The last reducer in a robot's wrist is driven by a small bevel gear. Behind that gear the shaft needs a bearing, and this part carries it. Zero is the face in the wrist head that it is screwed to; lengths run towards the reducer.

- Head: 135 mm bore round the face, a 54 mm opening in its middle, four M4 threads on a 100 mm circle
- Bearing: sealed 6202 (35 mm outside, 11 mm wide), from 5 to 16 mm. Its outer ring must be free to slide.
- The bevel gear's hub, 28 mm across, reaches in to 4 mm.
- The reducer begins at 10 mm and has a recess of 64 mm, down to 18 mm.
- Grease must pass from reducer to bevel gears.
- About 2 kN radial, 3,570 rpm
- 500 a year

The bearing must run true to the reducer, which sits in the same 135 mm bore. So the holder is a disc that fills that bore with 0.02 mm of play, and everything on it is turned round one axis, from a slice of C45 bar.

Only 10 mm are free before the reducer, so the disc is 9 mm thick. The bearing needs more, and a 60 mm boss carries its seat on to 16 mm, inside the reducer's recess with 2 mm all round. The seat is ground to 35.02 mm, which lets the ring slide. In front of it the bore is 30 mm, for the gear's hub.

A sealed bearing blocks the grease. Four 5 mm holes on a 46 mm circle lead it past, within the head's 54 mm opening, and leave 3 mm of wall beside the seat. The M4 heads are sunk 4 mm, clear of the reducer.

The part in build123d (millimetres):

```python
"""Spin holder. Z runs towards the reducer from the point where the bevel gears' axes meet; the face that is screwed to the head, the brief's zero, is at z = 31."""

import math
from build123d import *

LEAD_IN = 0.5
EASY = 0.02
PITCH = {3: 0.5, 4: 0.7, 5: 0.8, 6: 1, 8: 1.25, 10: 1.5, 12: 1.75, 16: 2, 20: 2.5}
CLEARANCE = {3: 3.4, 4: 4.5, 5: 5.5, 6: 6.6, 8: 9, 10: 11, 12: 13.5, 16: 17.5, 20: 22}
HEAD = {3: 5.5, 4: 7, 5: 8.5, 6: 10, 8: 13, 10: 16, 12: 18, 16: 24, 20: 30}
BEARING = {"61824": (120, 150, 16), "6020": (100, 150, 24), "32014": (70, 110, 25), "32010": (50, 80, 20), "6910": (50, 72, 12),
           "6815": (75, 95, 10), "6006": (30, 55, 13), "6005": (25, 47, 12), "6202": (15, 35, 11), "6902": (15, 28, 7)}
WRIST_MODULE = 2
SIDE_TEETH = 48
SMALL_MITRE = (18, 15, 18, 36)
SPIN_PILOT_D = 135
SPIN_CEILING = -127
SPIN_HOLDER_T = 9
SIDE_CENTRES = WRIST_MODULE * SIDE_TEETH
AXIS = {"X": Vector(1, 0, 0), "Y": Vector(0, 1, 0), "Z": Vector(0, 0, 1)}
CUT, MID = Mode.SUBTRACT, (0, 0)


def sign(way):
    return -1 if way[0] == "-" else 1


def point(axis, spot, level):
    u, v = spot
    return Vector({"X": (level, u, v), "Y": (u, level, v), "Z": (u, v, level)}[axis[-1]])


def facing(way, level, spot=MID):
    """A place whose z points that way."""
    return Plane(point(way, spot, level), AXIS["Y" if way[-1] == "X" else "X"], AXIS[way[-1]] * sign(way)).location


def polar(d, angles, centre=MID):
    return [(centre[0] + d / 2 * math.cos(math.radians(a)), centre[1] + d / 2 * math.sin(math.radians(a))) for a in angles]


def ring(d, count, start=0, centre=MID):
    return polar(d, [start + 360 * k / count for k in range(count)], centre)


def sharp(corners):
    return Face(Wire.make_polygon([Vector(c) for c in corners]))


def spun(axis, profile, spots=(MID,), mode=Mode.ADD):
    """Revolves a closed profile of (diameter, level); a third number rounds that corner."""
    face = sharp([(p[0] / 2, 0, p[1]) for p in profile])
    for d, level, radius in (p for p in profile if len(p) > 2):
        face = face.fillet_2d(radius, [face.vertices().sort_by_distance((d / 2, 0, level))[0]])
    solid = Solid.revolve(face, 360, Axis.Z)
    add([facing(axis, 0, s) * solid for s in spots], clean=False, mode=mode)


def turned(start, outside, inside=(), chamfer=LEAD_IN):
    """A round piece along Z from start: each step is (diameter, level of its end); a bore of 0 is solid.
    Outer edges are chamfered, and a third number rounds the corner in which a step ends."""
    def steps(sizes):
        return [Vector(d / 2, z) for (d, end, *_), begin in zip(sizes, [start] + [s[1] for s in sizes]) for z in (begin, end)]
    corners, profile = steps(outside) + steps(inside or [(0, outside[-1][1])])[::-1], []
    for before, p, after in zip(corners[-1:] + corners[:-1], corners, corners[1:] + corners[:1]):
        a, b = before - p, after - p
        broken = chamfer and p.X > 0 and b.cross(a).Z > 0 and min(a.length, b.length) > 2 * chamfer
        profile += [p + a.normalized() * chamfer, p + b.normalized() * chamfer] if broken else [p]
    radii = {step[:2]: step[2:] for step in outside}
    spun("Z", [(2 * p.X, p.Y, *radii.get((2 * p.X, p.Y), ())) for p in profile])


class Screws:
    """Screws of one size whose heads bear at a level and face one way; grip is what they pass before their thread."""

    def __init__(self, size, length, grip, way="+Z", level=0, spots=()):
        self.size, self.length, self.grip = size, length, grip
        self.places = [facing(way, level, s) for s in spots]

    def on(self, *places):
        moved = Screws(self.size, self.length, self.grip)
        moved.places = [p * q for p in places for q in self.places]
        return moved

    def where(self, test):
        some = Screws(self.size, self.length, self.grip)
        some.places = [p for p in self.places if test(p.position)]
        return some

    def threads(self):
        return [{"male": False, "d": self.size, "pitch": PITCH[self.size], "from": (p * Pos(0, 0, -self.grip)).position,
                 "to": (p * Pos(0, 0, -self.length - 2 * PITCH[self.size])).position} for p in self.places]


def holes(places, d, top, depth):
    add([Solid.make_cylinder(d / 2, depth, Plane(p * Pos(0, 0, top - depth))) for p in places], clean=False, mode=CUT)


def clear(screws, sunk=0):
    """Clearance holes, with counterbores so deep."""
    holes(screws.places, CLEARANCE[screws.size], 0, screws.grip)
    if sunk:
        holes(screws.places, math.ceil(HEAD[screws.size] + 1.2), sunk, sunk)


def drilled(places, d, depth):
    """Holes that end in the drill's point."""
    with Locations(*places):
        spun("Z", [(0, 0), (d, 0), (d, -depth), (0, -depth - 0.3 * d)], mode=CUT)


SPIN_WAYS = [facing("-Z", -SIDE_CENTRES - SPIN_CEILING, s) for s in ring(46, 4)], 5, 20
SPIN_HOLDER_SCREWS = Screws(4, 12, 5, "+Z", 5 - SIDE_CENTRES - SPIN_CEILING, ring(100, 4, 45))

(_, seat, width), back, top = BEARING["6202"], SMALL_MITRE[3], -SIDE_CENTRES - SPIN_CEILING
with BuildPart() as part:
    turned(top, [(SPIN_PILOT_D - EASY, top + SPIN_HOLDER_T), (60, back + width)], [(30, back), (seat + EASY, back + width)])
    clear(SPIN_HOLDER_SCREWS, sunk=4)
    drilled(*SPIN_WAYS)

result = part.part
```
